- This part lets a pipette user feel where measuring ends and the final push begins. A spring holds it up; the piston's head lands on it, then drives it down 5 mm to a hard stop.
- Heights are from the ends of four fixed ribs, which stop it at the top. The ribs leave 9.9 mm between them, in a 13.4 mm bore.
- Piston head: 9.2 mm across, landing at 0.
- Return spring: 7.4 mm outside, passing through the middle.
- Hard stop: a ring 11.1 to 13.2 mm across, at -6.2. Below it is a cup of 11.1 mm bore, narrowing to 10.7.
- Blow-out spring: 10 mm outside, 0.9 mm wire, 25 mm free, 1.27 N/mm, standing in the cup at -23.4. It must push with at least 10 N at rest.
- Up to 30 N, one million strokes.
- It must not go in upside down.
- Quantity: 50,000 a year.

Two heights follow from the brief. The flange is 1.2 mm thick, because 6.2 mm to the hard stop less 5 mm of travel leaves that. The spring needs a seat at -6.7 mm: it is then 16.7 mm long and pushes with 8.3 × 1.27 = 10.5 N. So a skirt reaches 5.5 mm below the flange. With the spring directly under the flange, the push would be only 2.8 × 1.27 = 3.6 N, well short of the 10 N asked.

The skirt is 10.4 mm across at the top and 10.2 mm at its end, so it runs down inside the cup. It is also too wide to enter between the ribs, so the part can't be fitted upside down.

The flange is 13.1 mm across and meets the hard stop over about 38 mm², or 0.8 MPa at 30 N. The bore is 7.8 mm, 0.2 mm clear of the return spring all round.

I mould it in acetal, which slides well and stands repeated landings. The gate is on the flange's edge, off the stop faces.

CAD program (FreeCAD, mm):

```python
"""Stop seat. The first stop: the blow-out spring holds it up against ribs in the handle.
The solid's zero is the flange's underside, at rest 1.2 mm below the ribs' ends; names in _Z are heights above the tip's end."""

import FreeCAD as App
import Part
from FreeCAD import Vector

PITCH = 0.8
TURNS = 20
STROKE = TURNS * PITCH
BLOW_OUT = 5
TIP_L = 51
CONE_SEAT = 7
SPIGOT_L = 10.5
SPRING_BORE = 13.6
CUP_BORE = 10.9
PILOT_L = 1.2
CUP_FLOOR = 91.5
GUIDE_HUB = 2.5
SEAT_T = 1.2
SEAT_SKIRT = 5.5
HEAD_POCKET = 0.9
HOLDER_Z = TIP_L - CONE_SEAT
HANDLE_Z = 163.5
SPIGOT_Z = HANDLE_Z - SPIGOT_L
SEAT_Z = SPIGOT_Z + PILOT_L + BLOW_OUT
HEAD_Z = SEAT_Z + SEAT_T + STROKE
GUIDE_Z = HOLDER_Z + CUP_FLOOR
RETURN_SPRING = (0.6, 7.4, 21, 64, HEAD_Z + HEAD_POCKET - GUIDE_Z - GUIDE_HUB)


r, skirt, bore = SPRING_BORE / 2 - 0.25, CUP_BORE / 2 - 0.25, RETURN_SPRING[1] / 2 + 0.2
bottom = Vector(0, 0, -SEAT_SKIRT)
seat = Part.makeCylinder(r, SEAT_T)
seat = seat.fuse(Part.makeCone(skirt - 0.1, skirt, SEAT_SKIRT, bottom))
seat = seat.cut(Part.makeCone(bore + 0.1, bore, SEAT_SKIRT + SEAT_T, bottom))

result = seat.removeSplitter()
Part.show(result)
```
